After its magnets are bonded and banded, a servo rotor is balanced by taking metal away at both ends. The rings wanted here provide that metal.

- Seat: steel shaft, 20.025 mm, beside a steel sleeve 32 mm across that the ring stops against.
- The magnets, 38.4 mm outside, begin 0.2 mm beyond the ring's face. Their flux must not leak through it.
- A fibre band wound over the magnets runs 1.3 mm on to the ring and needs a level surface.
- Axial room: 3 mm.
- It must hold on the shaft up to 100 °C at 5000 rpm and add little inertia.
- 20,000 a year, two per motor.

Steel would short the magnets' flux at their ends and add inertia. Aluminium 6061-T6 does neither, and drills cleanly when the rotor is balanced. The ring is turned and bored in one clamping, then parted off.

Its outside is 38.4 mm, level with the magnets, so the band runs on to it without a step. At 3 mm thick it weighs about 7 g and still gives the balancing drill some depth.

Aluminium grows more than the shaft: 11e-6 × 80 K × 20 mm = 0.018 mm by 100 °C. The bore is therefore 19.98 mm, which gives 0.045 mm of grip when cold and 0.027 mm when hot. The ring goes on warm. Chamfers of 0.3 mm break the edges.

The part in build123d (millimetres):

```python
"""Balance ring."""

from build123d import *

ROTOR_GRIP = 0.025
RING_GRIP = 0.045
ROTOR_SEAT_D = 20
MAGNET_OD = 38.4
RING_T, RING_CHAMFER, RING_BORE = 3, 0.3, ROTOR_SEAT_D + ROTOR_GRIP - RING_GRIP


def outline(corners, plane=Plane.XY):
    """A face through corners (u, v) or (u, v, radius)."""
    clockwise = sum(a[0] * b[1] - a[1] * b[0] for a, b in zip(corners, corners[1:] + corners[:1])) < 0
    corners = corners[::-1] if clockwise else corners
    with BuildSketch(plane) as face:
        Polygon(*[c[:2] for c in corners], align=None)
        for u, v, r in (c for c in corners if len(c) > 2):
            fillet(face.vertices().sort_by_distance((u, v))[0], r)
    return face.sketch


def section(corners):
    """The half section (radius, z) of a round piece."""
    return outline(corners, Plane.XZ)


def ring_section(outer_d, inner_d, z0, z1, chamfer_size=0):
    a, b, c = inner_d / 2, outer_d / 2, chamfer_size
    if not c:
        return section([(a, z0), (b, z0), (b, z1), (a, z1)])
    return section([(a, z0 + c), (a + c, z0), (b - c, z0), (b, z0 + c), (b, z1 - c), (b - c, z1), (a + c, z1), (a, z1 - c)])


with BuildPart() as ring:
    revolve(ring_section(MAGNET_OD, RING_BORE, 0, RING_T, RING_CHAMFER), Axis.Z)

result = ring.part
```
